Seal for the removable cover at each end of a robot's hull. The robot drives through puddles and is hosed down afterwards.

The cover is a flat 4 mm plate, 200 wide and 109 high. It closes a window of 156 × 64 with 10 mm corners in a flat steel frame. From the window's centre, M4 screws stand at (±28, ±42), (±84, ±42) and (±92, 0). Each passes through a steel sleeve, 7 mm in diameter and 2 mm long, that sets the gap between cover and frame.

The seal must fill that gap all round, tolerate painted faces that aren't quite flat, and survive repeated opening. 60 a year.

Since the sleeves fix the gap at 2 mm, the screws can't crush the seal, and its free thickness alone sets the squeeze. I take closed-cell EPDM foam, 3 mm thick. It is pressed by a third, which takes up uneven paint and still lets it spring back when the cover comes off. Closed cells don't soak up water.

It is cut from sheet in one piece, so no corner has a joint. The outline follows the cover, 200 × 109 mm, and the window is left open at 156 × 64. That makes a band about 22 mm wide. Ten 7 mm holes fit round the sleeves, and the foam holds these in place during assembly. Between any hole and the window at least 6.5 mm of foam remains as a seal.

The part in build123d (millimetres):

```python
"""Cover gasket.

The origin lies on the ground under the hull's middle, with x out through the cover, y across and z up.
The window's centre, on the frame's face, is at (568, 0, 219.5).
"""

from collections import namedtuple
from functools import cache
from build123d import *

FORE = (1, 0, 0)
SIDES = (-1, 1)  # right, left
Screws = namedtuple("Screws", "head d length places")


def facing(way, *points):
    return [Plane(p, z_dir=way).location for p in points]


def corners(a, b):
    return [(i * a, j * b) for i in SIDES for j in SIDES]


HULL_IN = 105
HULL_END = 568
COVER_T = 4
NOSE_Z = 281
CHIN_Z = 158
GASKET_T = 2
GASKET_FREE, SLEEVE = 3, {4: (4.3, 7, GASKET_T), 5: (5.3, 8, GASKET_T)}  # closed-cell EPDM foam, squeezed by a third: the screws clamp on sleeves
COVER_OUT = HULL_END + GASKET_T + COVER_T
COVER_Z = (NOSE_Z + CHIN_Z) / 2
COVER_SCREWS = Screws("Button", 4, 12, facing(FORE, *[(COVER_OUT, y, COVER_Z + z) for y, z in [*corners(28, 42), *corners(84, 42), (-92, 0), (92, 0)]]))
END_WINDOW = (156, 64, 10)


class Bore(BasePartObject):
    """A stepped hole down from the place: steps of (diameter, depth), with a chamfer at its mouth."""

    def __init__(self, *steps, chamfer=0):
        first, depth = steps[0][0] / 2, 0
        points = [(0, 0), (first + chamfer, 0)] + [(first, -chamfer)] * bool(chamfer)
        for d, end in steps:
            points += [(d / 2, -depth)] * bool(depth) + [(d / 2, -end)]
            depth = end
        section = Face(Wire.make_polygon([(r, 0, z) for r, z in points + [(0, -depth)]]))
        super().__init__(Solid.revolve(section, 360, Axis.Z), mode=Mode.SUBTRACT)


def bore(places, *steps, chamfer=0):
    with Locations(*places):
        Bore(*steps, chamfer=chamfer)


COVER_SIZE = (2 * HULL_IN - 10, NOSE_Z - CHIN_Z - 14, 3)


@cache
def make_cover_gasket():
    with BuildPart() as gasket:
        with BuildSketch(Plane.YZ.offset(HULL_END)):
            with Locations((0, COVER_Z)):
                RectangleRounded(*COVER_SIZE)
                RectangleRounded(*END_WINDOW, mode=Mode.SUBTRACT)
        extrude(amount=GASKET_FREE)
        bore(COVER_SCREWS.places, (SLEEVE[COVER_SCREWS.d][1], COVER_T + GASKET_T))
    return gasket.part


result = make_cover_gasket()
```
